- Lines the eye from which a towed vehicle hangs on its cable. Two are fitted, one from each side.
- Eye: 28 mm bore through a 25.4 mm stainless lug.
- Shackle: 22 mm bolt, 32 mm between its eyes, which are 46 mm across.
- Load: 21 kN steady, with snatches of 42 kN, shared by both bushes. The bolt rocks slowly through about a right angle.
- Must keep the metal of shackle and lug apart, sideways too.
- Always wet with sea water in use; no grease.
- Six a year.

The load decides the material. Only where the seat touches the lug has the bore metal behind it: 11.5 mm in each bush without the seat's chamfer, 23 mm in the pair. So the pressure is 21 kN/(22 × 23) = 42 MPa steady and 83 MPa in a snatch. Acetal would creep under that. Phenolic laminate runs in water and is not crushed below 100 MPa, but it has nothing to spare: handbooks give phenolic bearings about 41 MPa, which the steady pull already reaches and a snatch doubles. So measure the bores at each overhaul, and renew a bush that is worn or squeezed oval. At this volume it is turned from rod.

Each bush reaches 12.5 mm into the lug, so that the two never meet in the middle. The seat is 28.09 mm for a light press, with a chamfer that leads it in. The bore is 22.4 mm, which leaves room for the press and for swelling in water.

A 44 mm flange, 2.5 mm thick, keeps the shackle's eyes off the lug's face. Over both flanges the lug measures 30.4 mm, which leaves 0.8 mm a side in the shackle. The eyes also trap the flanges, so the bushes cannot work out.

The model, in build123d:

```python
"""Lug bush."""

from build123d import *

HOIST_BUSH_D = 28
HOIST_FLANGE = 2.5
SHACKLE_PIN = 22


def turn(profile):
    """Revolves the half section (radius, z) about Z."""
    with BuildSketch(Plane.XZ) as section:
        Polygon(*profile, align=None)
    revolve(section.sketch, Axis.Z)


def flanged(bore, seat, length, flange, thick):
    """The half section of a bush whose flange lies on z = 0."""
    return [(bore / 2, 0.5 - length), (bore / 2 + 0.5, -length), (seat / 2 - 0.5, -length), (seat / 2, 1 - length), (seat / 2, 0),
            (flange / 2, 0), (flange / 2, thick), (bore / 2, thick)]


LUG_BUSH = flanged(SHACKLE_PIN + 0.4, HOIST_BUSH_D + 0.09, 12.5, 44, HOIST_FLANGE)  # runs in water, at 42 MPa under the steady pull; the shackle's eyes trap the flanges

with BuildPart() as bush:
    turn(LUG_BUSH)

result = bush.part
```
